- One of two stops at the front of a wafer fork. It carries the rim and takes the push of a gripper opposite.
- Datum: the fork's upper face and the wafer's centre. The pad lies on a radius 36° off the fork's centre line.
- Wafer: radius 100 mm, 0.725 mm thick, underside held 1.05 mm above the datum. Contact only within 3 mm of the rim.
- Before gripping, the rim may lie up to 4.5 mm inside its final place, and must then slide out to it.
- The fork slides in under wafers, so nothing may catch their edges.
- Load: 2.5 N outwards, 0.15 N down.
- Room: 12 mm wide, from 12 mm inside the rim to 9 mm outside, 2 mm above the datum. The fork is 2.5 mm thick.
- Wafers up to 70 °C; no static charge.
- 400 a year, replaceable from above.

A wafer that arrives 4.5 mm short needs a ramp, so the pad has one 8 mm long that falls 3° inwards and touches nothing but the rim. At its outer end a stop rises to 1.7 mm, past the middle of the wafer's edge at 1.41 mm. It leans 3° over the wafer, so the push also holds the rim down.

Ramp and stop are square to each other. One cut with the pad tilted 3° on an angle plate makes both. The inner end slopes down at 30° to the fork's face and leaves no step.

The pad sinks 0.6 mm into a pocket, which takes the 2.5 N. One countersunk M1.6 screw, 3.8 mm behind the stop, only holds it down and comes out from above.

Static-dissipative acetal slides well, serves to 80 °C and mills cleanly. A mould for 400 a year isn't worth cutting.

The model, in build123d:

```python
"""Front pad.

The origin is on the screw's axis in the fork's upper face; +y points straight away from the wafer's centre,
which lies 103.8 mm back, and +z points up. WAFER_Y and FRONT_PAD_AT alone count from the fork's wrist axis."""

import math
from build123d import *

CLEAR = {1.6: 1.8, 2: 2.2, 2.5: 2.7, 3: 3.2}
WAFER_R = 100
WAFER_Y = 205  # its centre when gripped
WAFER_Z = 1.05  # its underside over the fork
RAMP = 3  # degrees, of ramp and backstop
PAD_SINK, PAD_TOP, PAD_R, PAD_SCREW, PAD_CSK_D = 0.6, 1.7, 2, 1.6, 3.5
FRONT_PAD_AT = (61, 289)
FRONT_PAD_W, FRONT_PAD_BACK, FRONT_RAMP_L, TOE_ANGLE = 10, 3.4, 8, 30
SLOPE = math.tan(math.radians(RAMP))
BACKSTOP = math.dist(FRONT_PAD_AT, (0, WAFER_Y)) - WAFER_R
TOE_SLOPE = math.tan(math.radians(TOE_ANGLE))
TOE_Y = -BACKSTOP - FRONT_RAMP_L - (WAFER_Z - FRONT_RAMP_L * SLOPE) / TOE_SLOPE


def rounded_rectangle(x0, y0, x1, y1, r):
    with BuildSketch() as sketch:
        with Locations(((x0 + x1) / 2, (y0 + y1) / 2)):
            RectangleRounded(x1 - x0, y1 - y0, r)
    return sketch.sketch


def front_pad_outline(play=0):
    half = FRONT_PAD_W / 2 + play
    return rounded_rectangle(-half, TOE_Y - play, half, FRONT_PAD_BACK + play, PAD_R + play)


FRONT_FOOT = (-BACKSTOP, WAFER_Z)  # y, z where ramp and backstop meet

(y, z), run = FRONT_FOOT, 2 * FRONT_RAMP_L
with BuildPart() as pad:
    with BuildSketch(Plane.XY.offset(-PAD_SINK)):
        add(front_pad_outline())
    extrude(amount=PAD_SINK + PAD_TOP)
    with BuildSketch(Plane.YZ):  # ramp, and a backstop that leans over the wafer
        Polygon((y, z), (y - run * SLOPE, z + run), (y - run, z + run), (y - run, z - run * SLOPE), align=None)
    extrude(amount=FRONT_PAD_W, both=True, mode=Mode.SUBTRACT)
    with BuildSketch(Plane.YZ):  # the toe slopes down to the fork's face
        Polygon((TOE_Y, 0), (TOE_Y + PAD_TOP / TOE_SLOPE, PAD_TOP), (TOE_Y, PAD_TOP), align=None)
    extrude(amount=FRONT_PAD_W, both=True, mode=Mode.SUBTRACT)
    with Locations((0, 0, PAD_TOP)):
        CounterSinkHole(CLEAR[PAD_SCREW] / 2, PAD_CSK_D / 2, counter_sink_angle=90)

result = pad.part
```
